The printer's two rear corner posts, left and right, need an end piece at top and bottom that screws can hold. Each post is folded from 2 mm sheet, 175 mm across the back and 195 mm along the side, with 2 mm inner bend radii and an open inner corner. Positions are given from the outer corner, first in from the side, then in from the back. The base has M6 threads at 30/50, 30/160 and 145/17 mm. The band on top has 6.6 mm holes at 30/75, 30/135 and 120/17 mm, with M6 screws driven from above. Band and hood put about 220 N on each post. At the top of the left post a pellet pipe leans past, 72 mm from the side at its nearest. At the floor, the foot of an inner wall starts 62 mm from the side. That makes 480 pieces a year.

Two ends on two mirrored posts make four places, and one flat plate serves them all when it is turned over. It is laser cut from 6 mm S235, drilled, tapped and powder coated.

Every plate carries both patterns: three 6.6 mm holes for the base's screws and three M6 threads for the band's. The threads work from either face. At 6 mm thick they have six turns; the post's own 2 mm sheet would give two.

The plate is L-shaped, with a leg 60 mm in from the post's side and another 28 mm in from its back. A full rectangle would hit the pellet pipe and the wall's foot; the L clears them by 12 and 2 mm.

Its outer edges lie 2 mm inside the post's outside, so they touch the sheet and can be welded to it. The 3 mm corners clear the post's inner bends.

CAD program (FreeCAD, mm):

```python
"""Rear post plate."""

import FreeCAD as App
import Part
from FreeCAD import Vector

CLEARANCE = {3: 3.4, 4: 4.5, 5: 5.5, 6: 6.6, 8: 9}
POST_T = 2
FRONT_POST_W = 247
REAR_POST_W = 175
POST_D = 195
POST_PLATE_T, POST_PLATE_SIDE, POST_PLATE_FRONT = 6, 60, 28
POST_FOOT_HOLES = {w: [(30, 50), (30, 160), (w - 30, 17)] for w in (FRONT_POST_W, REAR_POST_W)}
POST_HEAD_HOLES = {w: [(30, 75), (30, 135), (w - 55, 17)] for w in (FRONT_POST_W, REAR_POST_W)}


def plate(points, thickness):
    """A plate with a closed outline through (x, y, corner radius)."""
    corners = [Vector(x, y, 0) for x, y, _ in points]
    shape = Part.Face(Part.makePolygon(corners + corners[:1])).extrude(Vector(0, 0, thickness))
    for radius in sorted({r for _, _, r in points}):
        middles = [Vector(x, y, thickness / 2) for x, y, r in points if r == radius]
        edges = [e for e in shape.Edges if any(e.CenterOfMass.distanceToPoint(m) < 0.01 for m in middles)]
        shape = shape.makeFillet(radius, edges)
    return shape


def drill(shape, points, d, depth):
    """Holes that start at the points. A tapped hole is drawn at its thread's major diameter."""
    return shape.cut([Part.makeCylinder(d / 2, depth, Vector(x, y, 0)) for x, y in points])


w = REAR_POST_W

t = POST_T
p = plate([(t, t, 3), (w - t, t, 3), (w - t, POST_PLATE_FRONT, 3), (POST_PLATE_SIDE, POST_PLATE_FRONT, 6), (POST_PLATE_SIDE, POST_D - t, 3), (t, POST_D - t, 3)], POST_PLATE_T)
p = drill(p, POST_FOOT_HOLES[w], CLEARANCE[6], POST_PLATE_T)
p = drill(p, POST_HEAD_HOLES[w], 6, POST_PLATE_T)

result = p
Part.show(result)
```
